In an outer-rotor wheel motor, this ring closes the magnetic path behind the magnets and passes their torque to the aluminium wheel body.

What it must fit and do:
- Magnets: 30 arcs, 30 mm long and 12 mm wide, on an outer radius of 58.5 mm, bonded inside with a 0.03 mm glue line. Allow 0.8 T at their faces.
- Wheel body: plain seat, 125.0 mm diameter, with an end shoulder. The ring is pushed in from the open end. The body is only 3 mm thick over part of the seat, so it must not be swollen locally.
- Peak torque: 12.6 N m, both ways.
- Temperature: the motor may run 60 K above the workshop's temperature.
- Quantity: 200 a year.

Each magnet sends half its flux each way round the ring. With 6 mm of magnet at 0.8 T, a 4 mm wall carries 0.8 × 6/4 = 1.2 T, below the roughly 1.6 T where mild steel saturates. That gives a bore of 117.06 mm and an outside of 125.08 mm, over the magnets' full 30 mm length.

The 0.08 mm press holds the ring when cold. At 60 K warmer, the aluminium has outgrown the steel by 11 × 10⁻⁶ × 125 × 60 = 0.08 mm, and the grip is gone. Retaining compound carries the torque then: 202 N over 11,800 mm² is only 0.02 MPa. So the outside stays plain, with no knurl to swell the thin body.

The leading end tapers by 0.5 mm over 1.5 mm to start the press straight. Bore and outside are turned in one chucking from steel tube, then parted off.

The model, in CadQuery:

```python
"""Rotor ring. The rotor's back iron, pressed into the shell with retaining compound on its bare outside, which carries the torque when the warm aluminium lets go"""

import cadquery as cq

LEAD_IN = 0.5
PRESS = 0.04  # interference, on the radius
STACK, STATOR_R, AIR_GAP = 30, 55, 0.5
MAGNET_T = 3
GLUE_LINE = 0.03
RING_BORE_R, RING_R = STATOR_R + AIR_GAP + MAGNET_T + GLUE_LINE, 62.5

RING_OUTSIDE = [(RING_R - LEAD_IN, STACK / 2), (RING_R + PRESS, STACK / 2 - 1.5), (RING_R + PRESS, -STACK / 2)]
RING_INSIDE = [(RING_BORE_R, STACK / 2), (RING_BORE_R, -STACK / 2)]

ring = (
    cq.Workplane("XZ")
    .polyline(RING_OUTSIDE + RING_INSIDE[::-1])
    .close()
    .revolve(360, (0, 0, 0), (0, 1, 0))
)

result = ring
```
